A conveyor's drive hangs on an upright bracket plate beside the frame. Two pieces join that plate permanently to the side rail, one on each side of the driven roller's axle; this is the one on the closer side.

- Measure from the axle's line. The piece stands 80 mm to one side of it.
- Rail web and bracket plate are 4.2 degrees out of parallel. At 80 mm they are 50.4 mm apart, closing by 0.074 mm for each millimetre further out.
- The rail's flanges limit the height to 60 mm below the axle and 57 mm above. The bracket plate reaches from 60 mm below to 56 mm above.
- On this side of the axle the bracket plate has two M12 tapped holes for the drive's clamp bolts, 68 mm from the axle's line, one 12 mm above it and one 38 mm below.
- Each piece takes half the drive's moment: 160 N m running, 310 N m at starting, bending it in its upright plane.
- 200 a year.

The moment acts in the upright plane, so a plate on edge carries it best. It is a plain rectangle, laser cut from 5.7 mm S235 and powder coated after welding.

I make it 96 mm high, centred on the axle, which leaves at least 8 mm above and below for welding at the bracket and keeps it clear of the rail's flanges. Its section is 5.7 × 96² / 6 = 8755 mm³, so starting bends it to 35 MPa. Strength is ample; the height is there for stiffness and weld length.

Beside the piece there is less room for weld. Its inner face lies only 3.15 mm from the edges of the M12 holes in the bracket plate, and a 4 mm fillet would run into their threads. On that face, leave out the bracket weld for 10 mm above and below the centre of each hole. The full weld on the other face, 2.8 mm in the throat, would carry the starting moment alone at 72 MPa.

The length is 50.15 mm, the gap at the plate's outer face, where the two surfaces are closest. With square ends, the skew then opens a wedge of only 0.4 mm across the thickness, which the weld fills. A bevelled end would gain nothing.

The part in OpenSCAD (millimetres):

```openscad
// Short gusset. Its bracket end is at x = 0 and the axle's height at z = 0;
// y = 0 is the middle of its thickness, 80 from the axle's line.

$fn = 96;

IN = 25.4;
RAIL_T = 5.7;  // 4 gauge
BETWEEN_RAILS = 49 * IN;  // between the webs of the two side rails
WEB_X = BETWEEN_RAILS / 2;
SLANT = 3.625 * IN / BETWEEN_RAILS;
SKEW = atan(SLANT);
BRACKET_IN = 686;
GUSSET_Y = 80;
GUSSET_H = 96;

// From the rail's web to the skewed bracket, on the gusset's shorter side.
function gusset_length(y) =
    BRACKET_IN - (WEB_X + RAIL_T) / cos(SKEW) - (y + RAIL_T / 2) * SLANT;

module gusset(y) {
    length = gusset_length(y);
    translate([-length, -RAIL_T / 2, -GUSSET_H / 2])
        cube([length, RAIL_T, GUSSET_H]);
}

gusset(GUSSET_Y);
```
